An open-fronted steel wall rack has two upright sides that can spread or rack. This part ties them together across the top, and 4,000 are needed a year.

Datum: the plane of the sides' top ledges, midway between the four fixing points; x across, y back, mm.

- The ledges are flat from x ±227 to ±245.5. Each has two M4 threads, at x ±236.5, y ±15.
- M4 screws with 8 mm toothed washers come from above and must bond this part to earth.
- It sets the distance between the sides within 0.5, without a gauge.
- Equipment starts 2.1 below the ledges. A shallow panel reaches back to y −28; deeper equipment runs right underneath, and the part may then be refitted to clear it.
- There is 30 free above the ledges.
- A hand may pull on its middle with 100 N, without permanent set.
- Dry indoor rooms; black; no rust.

Pulled by 100 N in the middle of a 473 mm span, a flat strip 48 × 2 would see 370 MPa. Two lips turn it into a channel 11 mm deep and cut that to about 95 MPa, below the 140 MPa at which DC01 sheet may yield.

The lips are 435 long and end 9.5 short of each ledge, so the flat ends lie on the ledges either way up. Lips down, the front one stands at y −24, behind a shallow panel. Lips up, none of it hangs below the ledges and deep equipment passes.

The 4.5 mm holes shrink to about 4.36 under powder coat. Round an M4 screw that allows 0.18 a side at each end, or 0.36 on the distance between the sides. The toothed washers cut through the coat, so nothing needs masking.

It is turret punched and bent twice. At 490 long it stops 0.5 short of the end of each ledge's flat.

CAD program (CadQuery, mm):

```python
"""Brace. A shallow channel, lips down, whose flat ends lie on the frame at z = 0."""

import cadquery as cq

T = 2
BEND_R = 1.5  # inside
OUTER_R = BEND_R + T
CORNER_R = 2  # corners of the flat ends
BRACE_L, BRACE_W = 490, 48
LIP_L, LIP_H = 435, 11
SCREW_SPAN, SCREW_PITCH = 473, 30
CLEARANCE_D = 4.5  # close enough to set the sides' spacing without a gauge

channel = (
    cq.Workplane("XY", origin=(0, 0, T - LIP_H))
    .box(LIP_L, BRACE_W, LIP_H, centered=(True, True, False))
    .edges("|X and >Z")
    .fillet(OUTER_R)
)
inside = (
    cq.Workplane("XY", origin=(0, 0, T - LIP_H))
    .box(LIP_L, BRACE_W - 2 * T, LIP_H - T, centered=(True, True, False))
    .edges("|X and >Z")
    .fillet(BEND_R)
)
plate = (
    cq.Workplane("XY")
    .box(BRACE_L, BRACE_W - 2 * OUTER_R, T, centered=(True, True, False))
    .edges("|Z")
    .fillet(CORNER_R)
)

brace = (
    channel.cut(inside)
    .union(plate)
    .copyWorkplane(cq.Workplane("XY", origin=(0, 0, T)))
    .rarray(SCREW_SPAN, SCREW_PITCH, 2, 2)
    .hole(CLEARANCE_D)
)

result = brace
```
